- Holds a suction cup well below a robot's wrist, so that the arm stays high while it picks from the floor.
- Datum: the wrist's tool face. The cup's lip should lie about 360 mm below it.
- Above the rod: a 4 mm plate and a 4 mm washer, 36 mm across. An M8 × 20 screw comes down through both, its head on the plate.
- Below the rod: a 3 mm disc, a 44 mm holder and a 16 mm cup. An M8 × 25 stud joins them to the rod and reaches 12 mm into it.
- Load: 5 kg at the lip, in any attitude, including the rod level.
- The wrist carries the rod's weight too, so it should be light.
- 25 a year.

The other parts of the stack take 4 + 4 + 3 + 44 + 16 = 71 mm, so a rod of 290 mm puts the lip at 361.

The hard case is the rod held level. The load then bends its top end with 5 × 9.81 × 0.353 = 17 N m. A 20 mm bar sees about 23 MPa there, with the threaded hole taken off, and the lip sags by about 1.3 mm. Strength would allow a thinner bar, but sag is inversely proportional to the fourth power of its diameter, so a thinner one soon sags too far. In 6061 the rod weighs about 0.25 kg.

The bar's outside stays as delivered. It is faced and chamfered, and tapped M8, 16 mm deep, at both ends, which leaves room below the 12 mm that screw and stud reach in. Both ends are alike, so it can't be fitted the wrong way round. Inside its chamfer an 18 mm face bears on the washer and keeps the joint from rocking.

CAD program (CadQuery, mm):

```python
"""Tool rod. z = 0 is its top end, 8 mm below the wrist's tool face; it runs down to z = -290."""

import cadquery as cq

ROD_D = 20
ROD_L = 290
THREAD_D, PITCH = 8, 1.25
THREAD_DEPTH = 16
TAP_DRILL_D = 6.8
TAP_DRILL_DEPTH = THREAD_DEPTH + 4 * PITCH

result = (
    cq.Workplane("XY")
    .circle(ROD_D / 2)
    .extrude(-ROD_L)
    .faces("|Z")
    .edges()
    .chamfer(1)
    .faces(">Z")
    .workplane()
    .cboreHole(TAP_DRILL_D, THREAD_D, THREAD_DEPTH, TAP_DRILL_DEPTH)
    .faces("<Z")
    .workplane()
    .cboreHole(TAP_DRILL_D, THREAD_D, THREAD_DEPTH, TAP_DRILL_DEPTH)
)
```
